Two clips, at the middles of its long sides, hold a 96-well plate down on a deck. The plate is pushed down by hand and pulled up again without a catch to work. Take the plate's lower edge as datum: its flange is 2.41 mm high, and above that the wall stands 1.7 mm further in. The deck offers an M3 thread 11.5 mm out and ends 16.3 mm out. The plate can sit 0.36 mm off centre. Sprung heaters below push it up with 3.4 N; empty, it weighs 0.9 N, so each clip must hold 1.25 N. Ethanol and water get on it. We need 1,800 a year.

A leaf that gives way both ways needs no catch, so I bend one from 0.4 mm half-hard stainless 301 strip, 14 mm wide. It rises 6.5 mm out from the plate, arches over at 21 mm and hangs back down. That long path keeps it soft, and the hanging side leads the plate in.

The model shows the leaf free, with its nose 1.97 mm in from the flange's edge. Below the nose a ramp at 30° to the vertical holds the flange and lets go at a pull. With the plate down and centred, the flange keeps the ramp bent out by 0.99 mm. The leaf also tilts a little, so the nose then reaches some 1.1 mm over the flange and clears the wall by some 0.6 mm.

A 0.3 mm strip with its nose and ramp 1 mm further out would not keep an empty plate down on the deck. Its ramp would stand 0.06 mm off the flange and hold nothing until the plate had risen 0.1 mm. Such a leaf gives about 1.7 N a millimetre sideways. At 0.7 mm, its ramp's top, and friction of 0.2, that holds 1.2 x tan 41° = 1.0 N, short of the 1.25 N for an empty plate, which has then risen 1.3 mm.

At 0.4 mm the strip holds 2.4 times as much. With the plate down and 0.36 mm off centre, the clip it has moved away from is still bent by 0.99 - 0.36 = 0.63 mm and holds 0.63 x 1.7 x 2.4 x tan 41° = 2.2 N, more than the 1.25 N. This must be tested. To pull the plate up past both ramps' tops, at 1.7 mm, takes about 2 x 1.7 x 1.7 x 2.4 x tan 41° = 12 N, which a hand does easily.

On its way in, a plate 0.36 mm off centre bends one leaf by 1.97 + 0.36 = 2.33 mm, with 9.5 N. At the arch, 16.4 mm above the nose, that makes 9.5 x 16.4 / 0.373 = 420 MPa. Soft 301 would stay bent, so the strip is half-hard, which yields at about 760 MPa.

The model, in OpenSCAD:

```openscad
// Plate clip. An arched leaf: its long slope leads the plate in, its 30 degree ramp holds the flange down and lets go at a pull.

$fn = 96;

CLOSE_M3 = 3.2;
CLIP_T = 0.4;  // half-hard strip
CLIP_W = 14;
CLIP_H = 21;
CLIP_HOLE = 11.5;
CLIP_R = 1.6;  // inside radius of the bends
eps = 0.01;

function unit(v) = v / norm(v);
function left(a) = [-sin(a), cos(a)];
function heading(v) = atan2(v.y, v.x);
function turn(u, v) = atan2(u.x * v.y - u.y * v.x, u * v);

// The bend at corner b, on the way from a to c, for a line off to the left of the middle line.
function bend(a, b, c, r, off) =
    let (
        u = unit(b - a),
        angle = turn(u, unit(c - b)),
        side = sign(angle),
        start = heading(u),
        centre = b - u * r * tan(abs(angle) / 2) + side * r * left(start),
        steps = ceil($fn * abs(angle) / 360)
    )
    [for (i = [0 : steps]) centre + (off - side * r) * left(start + angle * i / steps)];

// One face of the sheet, from the first end of the middle line to the last.
function face(line, r, off) =
    let (n = len(line) - 1)
    concat(
        [line[0] + off * left(heading(line[1] - line[0]))],
        [for (k = [1 : n - 1]) each bend(line[k - 1], line[k], line[k + 1], r, off)],
        [line[n] + off * left(heading(line[n] - line[n - 1]))]
    );

function reversed(points) = [for (i = [len(points) - 1 : -1 : 0]) points[i]];

// The section of a sheet t thick along its middle line, with inside radius r.
module bent(line, t, r) {
    polygon(concat(
        face(line, r + t / 2, -t / 2),
        reversed(face(line, r + t / 2, t / 2))
    ));
}

module clip() {
    difference() {
        rotate([90, 0, 90])
            linear_extrude(CLIP_W, center = true)
                bent([
                    [15.5, CLIP_T / 2],
                    [6.5, CLIP_T / 2],
                    [6.5, CLIP_H],
                    [2.7, CLIP_H],
                    [-1.9, 4.4],  // drawn free: the flange keeps it bent out by 1 mm
                    [0.1, 0.9]
                ], CLIP_T, CLIP_R);
        translate([0, CLIP_HOLE, -eps])
            cylinder(d = CLOSE_M3, h = CLIP_T + 2 * eps);
    }
}

clip();
```
